The delivery tube of a reagent dispenser plugs into a soft PTFE nose. This nut makes the joint tight and holds the tube. Distances are from the shoulder behind the nose.

- A 1.8 mm thick fork sits between 0.2 and 2 mm; the nut must stay clear of it.
- Male thread M12 x 1 from 3 to 11 mm, the last 0.8 mm chamfered.
- Conical nose: 8.5 mm at 11, narrowing to 6.5 mm at 14.5, where it ends. Its socket is 4.9 mm.
- The tube is 5 mm outside and continues straight out through the nut.
- At 2 bar the liquid pushes the tube out with 4 N.
- Tightened and loosened with the fingers while the spout's cover is off. The cover, which carries the fork, then leaves the nut a space of 13 mm radius.
- Cleaned in steam at 121 °C.

Plan for 10,000 a year.

The nut has to squeeze the nose evenly round the tube. I give it an inner cone with the same slope as the nose, about 16° a side, so the two touch along their length instead of at an edge. Turning the nut moves the cone along the nose and closes the socket on the tube.

The liquid does not run through the nut, so PP is enough, and it stands the steam. At this volume it is injection moulded. The core forms thread and cone together and unscrews, which keeps them on one axis.

The nut is 13 mm long and starts 3 mm from the shoulder, clear of the fork. Its outside is 16 mm and has twelve shallow flutes for the fingers, leaving 1.4 to 2 mm of wall over the thread. It tapers by 0.4 mm for release from the mould. The 5.7 mm exit clears the tube by 0.35 mm all round.

CAD program (CadQuery, mm):

```python
"""Tube nut. z = 0 is its open end, 3 mm from the shoulder, and z runs out along the tube.
BARREL_L, THREAD_END and SELECTOR_L are measured along the body that bears the nose; its shoulder lies at BARREL_L."""

from math import cos, radians, sin
import cadquery as cq

PORT_D = 12
BARREL_L = 50.5
PORT_RELIEF, THREAD_END, SELECTOR_L = 3, 61.5, 65
FERRULE_D, FERRULE_TIP = 8.5, 6.5
TUBE_NUT_D, TUBE_NUT_L = 16, 13
FLUTE_DEPTH = 0.2
TUBE_D = 5


def polar(r, angle):
    return r * cos(radians(angle)), r * sin(radians(angle))


def fluted(workplane, r, count=12, depth=FLUTE_DEPTH):
    """A ring of shallow flutes between crests at this radius; one flute faces -y."""
    step = 360 / count
    middle = r * cos(radians(step / 2)) - depth
    ring = workplane.moveTo(*polar(r, -90 - step / 2))
    for k in range(count):
        angle = step * k - 90
        ring = ring.threePointArc(polar(middle, angle), polar(r, angle + step / 2))
    return ring.close()


end, r = SELECTOR_L - BARREL_L - PORT_RELIEF, TUBE_NUT_D / 2
cone = THREAD_END - BARREL_L - PORT_RELIEF + 1
mouth = FERRULE_TIP / 2 + (FERRULE_D - FERRULE_TIP) / 2 * (end - cone) / (SELECTOR_L - THREAD_END)

bore = (
    cq.Workplane("XZ")
    .polyline([
        (0, 0),
        (PORT_D / 2, 0),
        (PORT_D / 2, cone),
        (mouth, cone),
        (TUBE_D / 2 + 0.35, TUBE_NUT_L - 0.1),
        (TUBE_D / 2 + 0.35, TUBE_NUT_L),
        (0, TUBE_NUT_L),
    ])
    .close()
    .revolve(360, (0, 0), (0, 1))
)

base = fluted(cq.Workplane("XY"), r)
nut = fluted(base.workplane(offset=TUBE_NUT_L), r - 0.2).loft().cut(bore)

result = nut
```
